At the top of a steep screw conveyor, some powder overshoots the outlet and would pack against the shaft seal; this piece sends it back. It sits on a 42 mm pipe in a tube of 134 mm bore and turns at 311 rpm, clockwise as seen from the top end. Measured from the outlet's upper edge, the right-handed conveying flight ends 82 mm below, the pipe ends 50 mm above, and the seal's housing begins 57 mm above. The outlet should stay as open as possible. The goods are food, the tube is washed, and 100 are needed a year.

Turning clockwise from above, a right-handed flight lifts the goods, so this one is left-handed and pushes them down. One turn sweeps the whole circle.

Its pitch is 60 mm. Mounted from 19 mm below the outlet's edge to 41 mm above, it leaves 63 mm of bare pipe for the goods to fall past. A turn of 84 mm pitch, ending at the same place, would leave only 39 mm.

The outside diameter is 126 mm, 4 mm clear of the bore all round. The 42.4 mm bore slides over the pipe for welding.

It is a split ring of 3 mm 304, laser-cut flat and pressed to pitch, so the sheet keeps an even thickness. The cost is a pair of press dies for this pitch alone.

CAD program (CadQuery, mm):

```python
"""Back flight. Throws material back from the top seal to the outlet.
Z runs up the tube's axis from the flight's lower end, 19 mm below the outlet's upper edge."""

from math import hypot, pi
import cadquery as cq

SEAM = 0.3  # root gap of welded seams
FLIGHT_D = 126
FLIGHT_BORE = 42.4
FLIGHT_T = 3
BACK_PITCH = 60


def flight_face(pitch, *radii):
    """Points (r, z) of the upper face: sheet of even thickness measures more along the axis where the helix is steeper."""
    return [(r, FLIGHT_T / 2 * hypot(1, pitch / (2 * pi * r))) for r in radii]


def helical(pitch, section):
    """One turn less a root gap; a negative pitch is left-handed."""
    helix = cq.Wire.makeHelix(
        abs(pitch), abs(pitch) * (1 - SEAM / (pi * FLIGHT_D)), FLIGHT_D / 2, lefthand=pitch < 0
    )
    return cq.Workplane("XZ").polyline(section).close().sweep(cq.Workplane(obj=helix), isFrenet=True)


pitch = -BACK_PITCH

upper = flight_face(pitch, FLIGHT_BORE / 2, FLIGHT_D / 2)

result = helical(pitch, [(r, -z) for r, z in upper] + upper[::-1])
```
